A positioning radio and its controller board have to stand upright at the top of a robot's mast. Design the piece that holds them; three a year, used indoors.

It fixes to the vertical face of a horizontal bar. Datum: the bar's upper slot, which takes M4 screws anywhere along it, is y = 0, with y upward and x = 0 at the piece's middle. The bar's top edge is at y = 15.

- The controller board has four M3 holes at x = −43 and 23, y = 89 and 169.
- The radio module has two M3 holes at x = −16 and 44, y = 185. Its antenna begins at y = 217 and must have nothing else behind it.
- Both sit on 12 mm standoffs.

The boards weigh well under 0.2 kg. Keep metal away from the radio as far as you can.

The radio rules out a metal plate, and the boards weigh next to nothing, so a stiff insulating sheet is the natural choice. Phenolic laminate, 4 mm thick, stands upright on its own and holds standoff screws without creeping.

The sheet is 110 × 206 mm. It ends at y = 191, 6 mm above the radio's screws, so the antenna stands 26 mm clear of it in free air. The width leaves 11 mm beside the outermost hole. The lower end reaches 15 mm below the slot and lies flat on the bar.

Two 4.5 mm holes, 70 mm apart on y = 0, take the M4 screws; that spacing keeps the sheet from turning. The six standoff holes are 3.4 mm, for M3 screws from behind.

It is routed from sheet taped to the table. The holes come first and the outline last, in two passes, so that the piece stays put while it is drilled.

CAD program (CadQuery, mm):

```python
"""Tag support. The origin is the middle of the sheet, 88 above the bar's slot: the brief's y = 0 is y = -88 here."""

import math
import cadquery as cq

GRID = 30
HALF = GRID / 2
CLEAR = {3: 3.4, 4: 4.5, 5: 5.5, 6: 6.6, 8: 9}  # clearance holes
SUPPORT = (110, 206)
SUPPORT_T = 4
SUPPORT_R = 2
SUPPORT_HOLES = 70
SUPPORT_FOOT = HALF - SUPPORT[1] / 2
TAG_AT = (-10, 41)
TAG_HOLES = (66, 80)
UWB_AT = (14, 116)
UWB_SCREWS = (60, -19)


def grid(size, at=(0, 0)):
    """The four corners of a hole pattern."""
    return [(at[0] + i * size[0] / 2, at[1] + j * size[1] / 2) for i in (-1, 1) for j in (-1, 1)]


def ring_of(diameter, count, start=0):
    return [(diameter / 2 * math.cos(a), diameter / 2 * math.sin(a)) for a in (math.radians(start + 360 * k / count) for k in range(count))]


def pair(apart, turn, at):
    return [(at[0] + x, at[1] + y) for x, y in ring_of(apart, 2, turn)]


UWB_POSTS = pair(UWB_SCREWS[0], 0, (UWB_AT[0], UWB_AT[1] + UWB_SCREWS[1]))
SUPPORT_POSTS, SUPPORT_SCREWS = grid(TAG_HOLES, TAG_AT) + UWB_POSTS, pair(SUPPORT_HOLES, 0, (0, SUPPORT_FOOT))

support = (
    cq.Workplane("XY")
    .box(*SUPPORT, SUPPORT_T, centered=(True, True, False))
    .edges("|Z")
    .fillet(SUPPORT_R)
    .faces(">Z")
    .workplane(origin=(0, 0, 0))
    .pushPoints(SUPPORT_POSTS)
    .hole(CLEAR[3])
    .pushPoints(SUPPORT_SCREWS)
    .hole(CLEAR[4])
)

result = support
```
